A cargo drone's body has two decks with six arms leaving between them. This panel closes the gap round one corner, from the arm at 0° to the arm at 60°. Datum: body centre, x to the right, z from the lower deck's underside.

- Outside line: a 740 mm square with R215 corners. Other panels continue it at both arms.
- Arms: 50 mm tubes, level, at z = 34.7. They are already in place when the panel goes on.
- Decks: edges 3 mm inside the line; lower at z 0 to 2.66, upper at 66.66 to 69.7.
- Upper deck's 4 mm screw holes: (352, 110), (318, 266), (240, 332).
- Canopy: rim at z = 69.7, 2.1 mm wall leaning in 8°. It needs M4 fixings 11 mm above the rim, at y = 115 on the right face and at mid-corner. The upper deck is notched there, 26 mm along its edge and 3.5 mm deep.
- Outdoors, wind and handling loads only. 80 a year.

The arms are in before the panel, so a closed ring can't go on. The panel therefore ends at the middle of each arm, with a 0.5 mm seam to its neighbour, and each end carries half of a 51 mm opening. A flare reaches 14 mm out along the tube and stiffens that cut edge.

Curved wall, flares, bosses and leaning tabs in one piece would need a complicated mould. For 80 a year I print it in PA12, with a 2.5 mm wall.

It hangs from the upper deck alone. Three 12 mm bosses, each tied to the wall by a 3 mm web, take 3.5 mm tapping screws in 2.8 mm holes. They end 0.3 mm above the lower deck, so they can't hold the decks apart. Two 16 mm wide tabs rise through the deck's notches and lean 8° with the canopy. Each has a 5 mm hole for a melted-in M4 insert, and sits 0.15 mm behind the canopy's wall.

The lower end of each tab reaches 1.3 mm inward past its notch, so it must pass over the deck's top as the panel slides on. I stop it 1 mm above the deck. Until the screws draw the panel up, it can sit 0.3 mm low, on the lower deck; that still leaves 0.7 mm, and a print may be out by 0.3 mm. A tab 1 mm longer would clear the deck by only 0.04 mm even with the panel drawn up, and could jam on it.

CAD program (CadQuery, mm):

```python
"""Right corner panel."""

import math
import cadquery as cq

UP = (0, 0, 1)


def sin(a):
    return math.sin(math.radians(a))


def cos(a):
    return math.cos(math.radians(a))


def tan(a):
    return math.tan(math.radians(a))


def polar(r, a, across=0):
    """The point r out along the bearing a, and so far to its left."""
    return r * cos(a) - across * sin(a), r * sin(a) + across * cos(a)


ARM_Z = 1100
TUBE_D = 50
BODY_HALF, BODY_CORNER = 370, 215
DECK_T = 2.66
UPPER_T = 3.04
ROOT_H = 64
DECK_Z = ARM_Z - ROOT_H / 2 - DECK_T  # underside of the lower deck
TOP_Z = ARM_Z + ROOT_H / 2 + UPPER_T
BAND_T, BAND_SEAM, BOSS_D = 2.5, 0.5, 12
FLARE = [(-16, 66), (1, 66), (5, 60), (14, 56)]  # round each arm: (out from the band's face, diameter)
CORNER_BOSSES = [(352, 110), (318, 266), (240, 332)]
TAB_AT, TAB_Z, TAB_W = 115, 11, 16  # canopy screws: from the middle, above the rim; their tabs
CANOPY_T = 2.1
SKIRT_DRAFT = 8
TAB_PLAY = 0.15


def turned(outside):
    """A round piece along x from a list of (place along the axis, diameter)."""
    points = [(s, d / 2) for s, d in outside] + [(outside[-1][0], 0), (outside[0][0], 0)]
    return cq.Workplane("XY").polyline(points).close().revolve(360, (0, 0, 0), (1, 0, 0))


def plan(inset, height):
    """The body's outline, so far inside the band's face, raised to a height."""
    side = 2 * (BODY_HALF - inset)
    return cq.Workplane("XY").rect(side, side).extrude(height).edges("|Z").fillet(BODY_CORNER - inset)


def band_reach(a):
    """How far out an arm on the bearing a meets the band's face."""
    centre = BODY_HALF - BODY_CORNER
    along = centre * (abs(cos(a)) + abs(sin(a)))
    return along + math.sqrt(along ** 2 - 2 * centre ** 2 + BODY_CORNER ** 2) if a % 90 else BODY_HALF


def canopy_tab():
    """A canopy screw's tab, with x outward from the band's face and z from the rim."""
    seat = cq.Workplane(
        cq.Plane(
            origin=(-TAB_Z * tan(SKIRT_DRAFT), 0, TAB_Z),
            xDir=(sin(SKIRT_DRAFT), 0, -cos(SKIRT_DRAFT)),
            normal=(cos(SKIRT_DRAFT), 0, sin(SKIRT_DRAFT)),
        )
    )
    pad = (
        seat.workplane(offset=-CANOPY_T - TAB_PLAY)
        .center(1, 0)
        .rect(16, TAB_W)
        .extrude(-(5.5 - TAB_PLAY))  # ends 1 mm above the upper deck
    )
    root = (
        cq.Workplane("XZ")
        .polyline([(-6, -10), (-1, -10), (-1, -BAND_SEAM), (-3.1, -BAND_SEAM), (-3.1, 4.5), (-6, 4.5)])
        .close()
        .extrude(TAB_W / 2, both=True)
    )
    return pad.union(root).cut(seat.circle(5 / 2).extrude(-10))


def band_panel(start, end, bosses, tabs):
    """The band between two arms, with z from the lower deck's underside."""
    height = TOP_Z - DECK_Z
    arm_z = ARM_Z - DECK_Z

    body = plan(0, height - BAND_SEAM)
    for a in (start, end):
        body = body.union(turned(FLARE).translate((band_reach(a), 0, arm_z)).rotate((0, 0, 0), UP, a))
    body = body.cut(plan(BAND_T, height))

    wedge = (
        cq.Workplane("XY")
        .polyline([
            polar(BAND_SEAM / 2 / sin((end - start) / 2), (start + end) / 2),
            polar(1000, start, BAND_SEAM / 2),
            polar(1000, end, -BAND_SEAM / 2),
        ])
        .close()
        .extrude(height)
    )
    body = body.intersect(wedge)

    for a in (start, end):
        tube = cq.Workplane("YZ").center(0, arm_z).circle((TUBE_D + 1) / 2).extrude(500)
        body = body.cut(tube.rotate((0, 0, 0), UP, a))

    for x, y in bosses:  # screwed to the upper deck
        middle = BODY_HALF - BODY_CORNER
        centre = cq.Vector(*(max(-middle, min(middle, v)) for v in (x, y)))
        out = cq.Vector(x, y) - centre
        rib = BODY_CORNER - out.Length - 1
        spot = cq.Workplane(cq.Plane(origin=(x, y, DECK_T + 0.3), xDir=out, normal=UP))
        body = body.union(spot.circle(BOSS_D / 2).extrude(ROOT_H - 0.3))
        body = body.union(spot.center(rib / 2, 0).rect(rib, 3).extrude(ROOT_H - 0.3))
        body = body.cut(cq.Workplane("XY", origin=(x, y, height)).circle(2.8 / 2).extrude(-20))

    for a, reach, along in tabs:  # each takes a heat-set insert for a canopy screw
        body = body.union(canopy_tab().translate((reach, along, height)).rotate((0, 0, 0), UP, a))
    return body


# canopy screws: (bearing, out to the band's face, across)
TABS = [(0, BODY_HALF, TAB_AT), (45, band_reach(45), 0)]

result = band_panel(0, 60, CORNER_BOSSES, TABS)
```
